A demolition machine stands on four folding legs. Each leg turns on a pin in a housing that crosses an end frame of the chassis. Design that housing. Datum: its axis and the middle of its length.

- Frame: two welded steel plates, 12.7 mm thick, outer faces 109 mm apart, each with a 60.4 mm hole.
- Inside: two bronze bushes, 42.08 mm outside and 34 long, pressed in from the ends, each with a 4 mm dust seal outside it, flush with the frame.
- The leg's cylinder, 75 mm in diameter, crosses square to the housing at its middle. With the leg down, the two axes are only 64 mm apart.
- Load: up to 75 kN across the axis, shared by both bushes. The leg swings 116°, a few times a day, in dust and wet.
- 600 a year.

The tube must weld to both plates, hold two bushes in line and let the cylinder pass. I turn it from S355 tube, 60 mm outside and 109 long, so it fills the plates' holes and ends flush. The 42 mm bore is finished after welding, because weld heat would pull two finished seats out of line.

The cylinder decides the middle. Its surface comes within 64 − 37.5 = 26.5 mm of the tube's axis, and a plain tube has a radius of 30. A waist of 48 mm diameter leaves about 2.5 mm of air. It needs to be only 40 mm long: 20 mm from the middle, the round barrel has already curved away to 32 mm.

The waist leaves a 3 mm wall. The bushes begin 16.5 mm from the middle, so only the last 3.5 mm of each lies under it, and the load goes into the plates through full wall. Chamfers of 1 mm at the bore lead the bushes in.

CAD program (build123d, mm):

```python
"""Leg boss. z runs along its axis from one end, so the brief's datum, the middle of its length, is at z = 54.5."""

import math
from build123d import *

BUSH_SEAT = 42
LEG_BOSS_WAIST = (48, 20)  # diameter and half length: the leg's cylinder swings into it
RING_D = 60
BOSS_HALF = 54.5


def polar(length, angle, origin=(0, 0)):
    return origin[0] + length * math.cos(math.radians(angle)), origin[1] + length * math.sin(math.radians(angle))


def heading(a, b):
    return math.degrees(math.atan2(b[1] - a[1], b[0] - a[0]))


def joined(turns):
    """A face from corners (start, middle, end), with straight lines between them."""
    edges = []
    for (start, middle, end), (following, _, _) in zip(turns, turns[1:] + turns[:1]):
        if math.dist(start, end) > 1e-6:
            edges.append(Edge.make_three_point_arc(start, middle, end))
        if math.dist(end, following) > 1e-6:
            edges.append(Edge.make_line(end, following))
    face = Face(Wire(edges))
    return face if face.normal_at().Z > 0 else -face


def outline(*points):
    """A polygon; a third number rounds that corner."""
    turns = []
    for before, here, after in zip(points[-1:] + points[:-1], points, points[1:] + points[:1]):
        radius, back = here[2] if len(here) > 2 else 0, heading(here, before)
        half = ((heading(here, after) - back + 180) % 360 - 180) / 2
        run = radius / math.tan(math.radians(abs(half))) if radius else 0
        turns.append((polar(run, back, here), polar(math.hypot(run, radius) - radius, back + half, here), polar(run, back + 2 * half, here)))
    return joined(turns)


def turned(*steps):
    """The half section of a turned piece about Z, from (diameter, z)."""
    return Plane.XZ * outline(*((d / 2, z) for d, z in steps))


def sleeve(outside, bore, start, end, edge=0.5, mouth=0.5):
    """The half section of a ring, chamfered inside and outside."""
    return turned((bore + 2 * mouth, start), (outside - 2 * edge, start), (outside, start + edge), (outside, end - edge),
                  (outside - 2 * edge, end), (bore + 2 * mouth, end), (bore, end - mouth), (bore, start + mouth))


def make_ring(bore, length):
    with BuildPart() as ring:
        revolve(sleeve(RING_D, bore, 0, length, 1, 1), Axis.Z)
    return ring.part


def make_boss():
    return make_ring(BUSH_SEAT, 2 * BOSS_HALF)


waist, half = LEG_BOSS_WAIST
with BuildPart() as boss:
    add(make_boss())
    revolve(turned((waist, BOSS_HALF - half), (RING_D, BOSS_HALF - half), (RING_D, BOSS_HALF + half), (waist, BOSS_HALF + half)), Axis.Z, mode=Mode.SUBTRACT)

result = boss.part
```
